The bell is the top of a small outrunner motor's rotor: it joins magnets, shaft and propeller. Heights are from the motor's mounting face.

- Steel ring: 28 mm outside, 26.3 mm bore, top edge at 13.6 mm. It must run true.
- Fourteen magnets, each 20 degrees of arc, are glued inside the ring with their tops at 12 mm. They need equal spacing.
- The coils beneath reach 13.0 mm and need cooling air.
- Shaft: 5.02 mm where it is pressed in, with a 7 mm collar whose top is at 13.4 mm.
- A plastic propeller hub sits at 16.8 mm, pressed down by a nut with about 700 N.
- Torque peaks at 0.20 N m; unloaded speed is 35,500 rpm.
- Make 2,000 a year, light and well balanced.

At 35,500 rpm everything has to run true, so the diameters that locate other parts are turned, in 7075 for strength at low mass. The 5 mm bore presses on the shaft by 0.02 mm. A 26.34 mm spigot presses into the steel ring by 0.04 mm and centres it.

Below the spigot, a comb with fourteen milled pockets of 20.3 degrees spaces the magnets, so gluing needs no jig. The underside lies at 13.4 mm, which leaves 0.4 mm over the coils.

Seven spokes, 1.7 mm wide, join hub and rim; the windows between them let air through to the coils.

The propeller's seat is 10 mm across. With 700 N on it, friction alone holds about 700 x 0.2 x 3.75 mm = 0.5 N m, over twice the peak torque. Plastic relaxes under a nut, so eighteen serrations, 0.2 mm deep, also bite into the hub.

CAD program (CadQuery, mm):

```python
"""Bell."""

from math import pi, radians, sin, tan
import cadquery as cq

BELL_D = 28
POLES = 14
BOND, EDGE_BREAK = 0.05, 0.2
RING_Z, RING_HIGH, RING_BORE, RING_PRESS = 4, 9.6, 26.3, 0.04
RIM_Z = RING_Z + RING_HIGH
SPIGOT_Z, BELL_BORE, BELL_ROOF_Z, RIM_TOP, RIM_CHAMFER = 12, 24.4, 13.4, 14.4, 0.4
MAGNET_ARC = 20
COMB_HIGH = 1.5
COMB_PLAY = 0.3
COMB_Z = SPIGOT_Z - COMB_HIGH
SPOKES, SPOKE_WIDE, SPOKE_TOP, WINDOW_IN, WINDOW_OUT, WINDOW_CORNER = 7, 1.7, 16.1, 5.8, 12.1, 0.9
SPOKE_END = (12.7, 15.6)  # radius and height at which a spoke bevels down to the rim
SEAT_D, SEAT_Z = 10, 16.8
SERRATIONS, SERRATION_DEEP = 18, 0.2  # they bite into the propeller's hub
SHAFT_D = 5


def between_spokes(z, high):
    """The wedge between two spokes, centred on the x axis."""
    apex, half = SPOKE_WIDE / 2 / sin(pi / SPOKES), BELL_D * tan(pi / SPOKES)
    return (
        cq.Workplane("XY", origin=(0, 0, z))
        .polyline([(apex, 0), (apex + BELL_D, -half), (apex + BELL_D, half)])
        .close()
        .extrude(high)
    )


def bell_window():
    return (
        cq.Workplane("XY")
        .circle(WINDOW_OUT)
        .circle(WINDOW_IN)
        .extrude(SEAT_Z)
        .intersect(between_spokes(0, SEAT_Z))
        .edges("|Z")
        .filter(lambda edge: abs(edge.Center().y) > 0.1)
        .fillet(WINDOW_CORNER)
    )


def around(tool, count):
    """Copies of a tool, evenly turned about the z axis."""
    return (
        cq.Workplane("XY")
        .polarArray(0, 0, 360, count)
        .eachpoint(lambda loc: tool.val().moved(loc), True)
    )


rim, spigot, comb, bore, e = BELL_D / 2, (RING_BORE + RING_PRESS) / 2, (RING_BORE - BOND) / 2, SHAFT_D / 2, EDGE_BREAK
pocket = rim * tan(radians(MAGNET_ARC + COMB_PLAY) / 2)

# The half section (radius, z), turned
bell = (
    cq.Workplane("XZ")
    .polyline([(bore + e, BELL_ROOF_Z), (BELL_BORE / 2, BELL_ROOF_Z), (BELL_BORE / 2, COMB_Z), (comb - e, COMB_Z), (comb, COMB_Z + e), (comb, SPIGOT_Z),
               (spigot, SPIGOT_Z + e), (spigot, RIM_Z), (rim, RIM_Z), (rim, RIM_TOP - RIM_CHAMFER), (rim - RIM_CHAMFER, RIM_TOP), SPOKE_END,
               (SEAT_D / 2, SPOKE_TOP), (SEAT_D / 2, SEAT_Z), (bore, SEAT_Z), (bore, BELL_ROOF_Z + e)])
    .close()
    .revolve(360, (0, 0, 0), (0, 1, 0))
)
bell = bell.cut(around(bell_window(), SPOKES))

# The rim lies lower than the spokes
hub = cq.Workplane("XY", origin=(0, 0, RIM_TOP)).circle((WINDOW_IN + WINDOW_OUT) / 2).extrude(SEAT_Z - RIM_TOP)
bell = bell.cut(around(between_spokes(RIM_TOP, SEAT_Z - RIM_TOP).cut(hub), SPOKES))

# A pocket for each magnet
magnet_pocket = (
    cq.Workplane("XY", origin=(0, 0, COMB_Z))
    .polyline([(rim / 2, -pocket / 2), (rim, -pocket), (rim, pocket), (rim / 2, pocket / 2)])
    .close()
    .extrude(COMB_HIGH)
)
bell = bell.cut(around(magnet_pocket, POLES))

serration = (
    cq.Workplane("XY")
    .box(SEAT_D - SHAFT_D - 1.5, SERRATION_DEEP * 2**0.5, SERRATION_DEEP * 2**0.5)
    .rotate((0, 0, 0), (1, 0, 0), 45)
    .translate(((SEAT_D + SHAFT_D) / 4, 0, SEAT_Z))
)
bell = bell.cut(around(serration, SERRATIONS))

result = bell
```
